An idler gear carries the drive between two equal gears in a robot's hand. Widths are from the inner side of their teeth.

- Neighbours: 27 teeth, module 2, 20°, teeth from 0 to 15 mm. Their axes lie 54 mm to either side, in one line.
- The drive must pass at 1:1.
- Bearing: 32 mm outside and 9 mm wide, from 3 to 12 mm, on a fixed pin. The gear hangs on its outer ring and must not wander endwise.
- The bearing is fitted from the outer side and must be replaceable.
- Force: 550 N on a tooth at each mesh, at peak, in both directions.
- Speed: 1,900 rpm, in grease.
- Yearly quantity: 600.

With 54 mm centres on both sides, the idler needs the neighbours' 27 teeth. It is 58 mm across and as wide as they are. Each tooth is pushed one way by one neighbour and the other way by the next, so it bends to and fro in every turn. At about 52 MPa that suits case-hardened 16MnCr5.

The bearing sits inside the gear, centred under the teeth, so the mesh forces do not tip it. A 3 mm lip with a 28 mm opening stops its outer ring on the inner side. A spiral ring in a groove at 12 mm holds it on the other side and lets it out again.

The groove is 33.7 mm across and the tooth roots 49, which leaves 7.6 mm of rim. The gear is turned and hobbed, and the 32 mm seat is ground after hardening. It needs no keyway, since no torque goes to the pin.

CAD program (FreeCAD, mm):

```python
"""Idler."""

import math
import FreeCAD as App
import Part
from FreeCAD import Vector

Z = Vector(0, 0, 1)
EDGE = 0.5
BACKLASH = 0.04


def half_tooth(module, count, r, backlash):
    """Half the angle that a 20 degree involute tooth takes at radius r."""
    pitch = module * count / 2

    def involute(at):
        a = math.acos(min(1, pitch * math.cos(math.radians(20)) / at))
        return math.tan(a) - a

    return (math.pi * module / 2 - backlash) / 2 / pitch + involute(pitch) - involute(r)


def tangent_arc(start, tangent, end):
    """The arc from start, where it runs along the unit vector tangent, to end."""
    chord = end - start
    along = chord / chord.Length
    middle = start + (tangent + along) * (chord.Length / 2 / (1 + tangent.dot(along)))
    return Part.Arc(start, middle, end).toShape()


def teeth(m, count, z0, z1, backlash=BACKLASH):
    """The gaps of a spur gear; a tooth stands on +x."""
    pitch = m * count / 2
    root, low = pitch - 1.25 * m, max(pitch - 0.85 * m, pitch * math.cos(math.radians(20)))

    def gap(r):
        return math.pi / count - half_tooth(m, count, r, backlash)

    def spot(r, a):
        return Vector(r * math.cos(a), r * math.sin(a), z0)

    left, right = [[spot(r, s * gap(r)) for r in (low, pitch, pitch + 1.1 * m)] for s in (1, -1)]
    toes = [spot(root, s * gap(low) * 0.3) for s in (1, -1)]
    edges = [
        Part.Arc(*right).toShape(),
        Part.Arc(right[2], spot(pitch + 1.2 * m, 0), left[2]).toShape(),
        Part.Arc(*reversed(left)).toShape(),
        tangent_arc(toes[0], Vector(0, 1, 0), left[0]),
        Part.LineSegment(toes[0], toes[1]).toShape(),
        tangent_arc(toes[1], Vector(0, -1, 0), right[0]),
    ]
    cut = Part.Face(Part.Wire(edges)).extrude(Z * (z1 - z0))
    return [cut.rotated(Vector(), Z, 360 * (k + 0.5) / count) for k in range(count)]


# bearing 6002
B6002_OUTSIDE = 32
B6002_WIDTH = 9
# spiral retaining ring for the 32 bore: thickness, groove
RING_THICKNESS = 1.2
RING_GROOVE = 33.7

MODULE = 2  # all spur gears
ARM_FACE = 80
SPUR_TEETH = 27
SPUR_FROM, SPUR_TO = ARM_FACE + 3, ARM_FACE + 18  # the wrist's spur train, from the wrist centre
IDLER_LIP = 3

width = SPUR_TO - SPUR_FROM
tip = MODULE * (SPUR_TEETH + 2) / 2
seat = B6002_OUTSIDE / 2
bore = 14

# turned outline (r, z), with its square outer edges chamfered
outline = [
    (bore + EDGE, 0),
    (tip - EDGE, 0),
    (tip, EDGE),
    (tip, width - EDGE),
    (tip - EDGE, width),
    (seat + EDGE, width),
    (seat, width - EDGE),
    (seat, IDLER_LIP),
    (bore + EDGE, IDLER_LIP),
    (bore, IDLER_LIP - EDGE),
    (bore, EDGE),
]
points = [Vector(r, 0, z) for r, z in outline]
gear = Part.Face(Part.makePolygon(points + points[:1])).revolve(Vector(), Z, 360)
gear.rotate(Vector(), Z, 180 / SPUR_TEETH)  # the seam lies in a gap, not on a tooth

gear = gear.cut(teeth(MODULE, SPUR_TEETH, 0, width))

# groove for the retaining ring
gear = gear.cut(Part.makeCylinder(RING_GROOVE / 2, RING_THICKNESS + 0.1, Vector(0, 0, IDLER_LIP + B6002_WIDTH)))

result = gear
Part.show(result)
```
